Posed by hand, this boom links a toy excavator's turret to its bucket arm, with the two pivots 55.6 mm apart. At the turret it turns between cheeks 7.2 apart on a slotted spring pin that is fast in them, 2.3 mm free and closed to 2.0, and it must drag on that pin; a trough leaves 9.3 mm below the pin. At the other end it holds a second such pin, 6 long, for an arm eye 2.8 thick and 6 across. Lowered until both pivots are level, it must pass over a bar whose top is 3.1 above the turret pin and 30.8 ahead of it, between posts 14.3 apart; a child may push 5 N sideways at the arm's pivot, and 200,000 are needed a year.

The bar rules out a straight boom, which would lie level with the turret pin where the bar stands 3.1 higher. I bend it 42°, with legs of 28 and 31.5 mm, and it clears the bar by about 1.5.

It is injection moulded in ABS and parted on its middle plane, so both sides can be hollowed. That leaves a 1.6 mm web between flanges 1.4 deep and 5.2 wide. For the side push they give 2 × 1.4 × 5.2²/6 = 12.6 mm³, and 5 × 52/12.6 = 21 MPa in bending, a little more with draft.

The root's boss is 7.0 wide. Its eye is 2.02, just wider than the cheeks' holes, so the sprung pin stays put in the turret and the boom turns stiffly on it.

The tip is a fork with a 3.0 slot. Its eyes are bored 2.0, blind on the right, so the short pin is pressed in from one side and the fork is never spread.

The part in build123d (millimetres):

```python
"""Boom, about the turret's pin, drawn raised with its lower leg along z; ahead is -y."""

from math import cos, hypot, radians, sin, tan
from build123d import *

SIDES = (1, -1)  # left, right
PLAY = 0.2
PIVOT_D = 2
PIVOT_L, PIVOT_LEAD, EYE_EASE = {"boom": 12, "arm": 6}, 0.2, 0.02  # their holes are blind on the right and open on the left, and a little wider in the eye that turns
CHANNEL_HALF = 3.5
CHEEK_FACE = CHANNEL_HALF + 0.1
BOOM_HALF = 2.6
BOOM_WEB = 1.6
FLANGE = 1.4
BOOM_LOWER = 28
BOOM_UPPER = 31.5
BOOM_BEND = 42
ROOT_FRONT, ROOT_BACK, ELBOW_HALF, NECK_HALF, BOOM_BOSS_D, BOOM_BOSS_HALF = 4.2, 7.7, 3.8, 2.6, 6, CHEEK_FACE - PLAY / 2
EYE_R, FORK_HALF, SLOT_HALF, SLOT_DEPTH, EYE_HUB_D, EYE_HUB_H = 3.1, 3.5, 1.5, 5, 5, 0.45
EYE_OUT = FORK_HALF + EYE_HUB_H
BOOM_TIP = (-BOOM_UPPER * sin(radians(BOOM_BEND)), BOOM_LOWER + BOOM_UPPER * cos(radians(BOOM_BEND)))


def discs(plane, centres, d):
    """Circles on a plane, or level at a height."""
    with BuildSketch(plane if isinstance(plane, Plane) else Plane.XY.offset(plane)) as s:
        with Locations(*centres):
            Circle(d / 2)
    return s.sketch


def outline(plane, points, r=0, corners=None):
    """A polygon, with all or the listed corners rounded."""
    area = sum(a[0] * b[1] - a[1] * b[0] for a, b in zip(points, [*points[1:], points[0]]))
    with BuildSketch(plane) as s:
        Polygon(*(points if area > 0 else points[::-1]), align=None)
        if r:
            chosen = [points[k] for k in corners] if corners else points
            fillet([v for v in s.vertices() if any(hypot(v.X - a, v.Y - b) < 1e-4 for a, b in chosen)], r)
    return s.sketch


def side(x):
    """The plane at x, with y and z as its coordinates."""
    return Plane.YZ.offset(x)


def pivot_bore(centre, kind, outer, reach=1):
    """The seats of a pivot pin in two cheeks, along x; the pin comes from the left."""
    r, end = PIVOT_D / 2, -PIVOT_L[kind] / 2 - 0.05
    points = [(end, 0), (end, r), (outer - PIVOT_LEAD, r), (outer + 0.1, r + PIVOT_LEAD), (outer + reach, r + PIVOT_LEAD), (outer + reach, 0)]
    with BuildPart() as p:
        revolve(outline(Plane((0, *centre)), points), Axis((0, *centre), (1, 0, 0)))
    return p.part


def eye_bore(half):
    """The seat of a pivot pin in the eye between the cheeks, about x, with a lead-in at each end."""
    r = (PIVOT_D + EYE_EASE) / 2
    with BuildPart() as p:
        revolve(outline(Plane.XY, [(-half, 0), (-half, r + PIVOT_LEAD), (PIVOT_LEAD - half, r), (half - PIVOT_LEAD, r), (half, r + PIVOT_LEAD), (half, 0)]), Axis.X)
    return p.part


def fork_slot(length=10):
    """The room between the eyes at the boom's tip."""
    way = Vector(0, -sin(radians(BOOM_BEND)), cos(radians(BOOM_BEND)))
    half = lambda along: SLOT_HALF + along * tan(radians(0.6))
    end = length - SLOT_DEPTH
    with BuildPart() as p:
        plane = Plane((0, *BOOM_TIP), x_dir=(1, 0, 0), z_dir=Vector(1, 0, 0).cross(way))
        extrude(outline(plane, [(-half(-SLOT_DEPTH), -SLOT_DEPTH), (half(-SLOT_DEPTH), -SLOT_DEPTH), (half(end), end), (-half(end), end)]), EYE_R + 1, both=True)
    return p.part


bend = radians(BOOM_BEND)
tip = lambda along, back: (BOOM_TIP[0] - along * sin(bend) + back * cos(bend), BOOM_TIP[1] + along * cos(bend) + back * sin(bend))
rise = ELBOW_HALF * tan(bend / 2)
beam = [(-ROOT_FRONT, -ROOT_FRONT), (ROOT_BACK, -2.2), (ELBOW_HALF, BOOM_LOWER + rise), tip(0, NECK_HALF), tip(0, -NECK_HALF), (-ELBOW_HALF, BOOM_LOWER - rise)]
with BuildSketch() as profile:
    add(outline(Plane.XY, beam))
    for corner, r in ((0, 3.4), (1, 1), (2, 3)):
        fillet(profile.vertices().sort_by_distance((*beam[corner], 0))[0], r)
with BuildSketch() as panel:
    add(profile.sketch)
    offset(amount=-FLANGE, kind=Kind.INTERSECTION)
    with Locations(BOOM_TIP):
        Circle(SLOT_DEPTH + 1.4, mode=Mode.SUBTRACT)
with BuildPart() as p:
    extrude(side(0) * profile.sketch, BOOM_HALF, both=True, taper=4)
    fillet([e for e in p.edges() if abs(e.center().X) > BOOM_HALF - 0.01], 0.45)
    for s in SIDES:
        extrude(side(s * BOOM_WEB / 2) * panel.sketch, s * BOOM_HALF, mode=Mode.SUBTRACT)
    # boss
    extrude(discs(side(0), [(0, 0)], BOOM_BOSS_D), BOOM_BOSS_HALF, both=True)
    chamfer([e for e in p.edges() if abs(e.center().X) > BOOM_BOSS_HALF - 0.01], 0.15)
    add(eye_bore(BOOM_BOSS_HALF), mode=Mode.SUBTRACT)
    # fork for the bucket arm
    with BuildPart(mode=Mode.PRIVATE) as eyes:
        extrude(discs(side(0), [BOOM_TIP], 2 * EYE_R), FORK_HALF, both=True, taper=1)
        fillet([e for e in eyes.edges() if abs(e.center().X) > FORK_HALF - 0.01], 0.45)
        for s in SIDES:
            extrude(discs(side(s * FORK_HALF), [BOOM_TIP], EYE_HUB_D), s * EYE_HUB_H, taper=45)
    add(eyes.part)
    add(fork_slot(), mode=Mode.SUBTRACT)
    add(pivot_bore(BOOM_TIP, "arm", EYE_OUT), mode=Mode.SUBTRACT)

result = p.part
```
